- Half of a slip clutch in a toy's wheel drive. It turns with the axle, and lets the gear slip when a child forces the wheel.
- Datum: the gear's outer face, z outward along the axle.
- The nylon gear carries six radial dogs on that face: 0.5 mm high, 0.8 wide on top, flanks at 35 degrees, from radius 3 to 5 mm. A spring pushes the gear outward with 7.7 N.
- The steel axle is 3.5 mm up to z = 0 and 4.0 from z = 0.5, knurled from there to a collar at z = 2.2. Parts come on from the 3.5 mm end.
- It slips near 35 mN m, greased, many times over the toy's life.
- A pinion 7.2 mm across turns beside it, 10.55 mm from the axle, up to z = 0.8.
- 200,000 a year.

The dogs rub under load each time the clutch slips, so I choose acetal against the gear's nylon: unlike plastics wear less on each other. Injection moulding forms the ramps directly.

The hub is a disc 10.6 mm across and 2.2 thick. It fills the length up to the collar, which takes the spring's push, so the press fit carries torque only. At the knurl's 2 mm radius that is 35 / 2 = 17.5 N. The disc covers the dogs fully and clears the pinion by about 1.6 mm.

Six grooves match the dogs with 0.04 mm of extra room and are cut 0.54 deep, so the flanks carry the load and the tops stay free. They run out through the rim.

The bore is 3.97 mm, a light press on the 4 mm axle besides the knurl's bite. Its lead-in is on the collar's side, which goes over the knurl first.

CAD program (CadQuery, mm):

```python
"""Clutch hub. Pressed over the axle's inner knurl up to the collar, against which the spring holds it.
The datum, the gear's outer face, lies at z = 20.5 here"""

import math
import cadquery as cq

OUTPUT_SPAN = (17.5, 20.5)
HUB_END = 22.7
AXLE_D = 4
KNURL_PRESS = 0.03
HUB_BORE = AXLE_D - KNURL_PRESS
DOGS, DOG_H, DOG_TOP, DOG_RAMP, DOG_RADII, DOG_PLAY, HUB_D = 6, 0.5, 0.8, 35, (3, 5), 0.04, 10.6
tan = lambda degrees: math.tan(math.radians(degrees))
lead = 0.3


def dogs(grow=0.0):
    """The slip clutch's radial ramps."""
    face, top, high = OUTPUT_SPAN[1], DOG_TOP / 2, DOG_H + grow
    foot = top + high / tan(DOG_RAMP)
    start, end = DOG_RADII[0] - 4 * grow, DOG_RADII[1] + 20 * grow
    one = (
        cq.Workplane("YZ", origin=(start, 0, 0))
        .polyline([(-foot, face), (foot, face), (top, face + high), (-top, face + high)])
        .close()
        .extrude(end - start)
    )
    return [one.rotate((0, 0, 0), (0, 0, 1), 360 * k / DOGS) for k in range(DOGS)]


result = (
    cq.Workplane("XY", origin=(0, 0, OUTPUT_SPAN[1]))
    .circle(HUB_D / 2)
    .extrude(HUB_END - OUTPUT_SPAN[1], taper=1)
    .faces(">Z")
    .workplane()
    .hole(HUB_BORE)
    .faces(">Z")
    .edges(cq.selectors.RadiusNthSelector(0))
    .chamfer(lead)
)
for dog in dogs(DOG_PLAY):
    result = result.cut(dog)
```
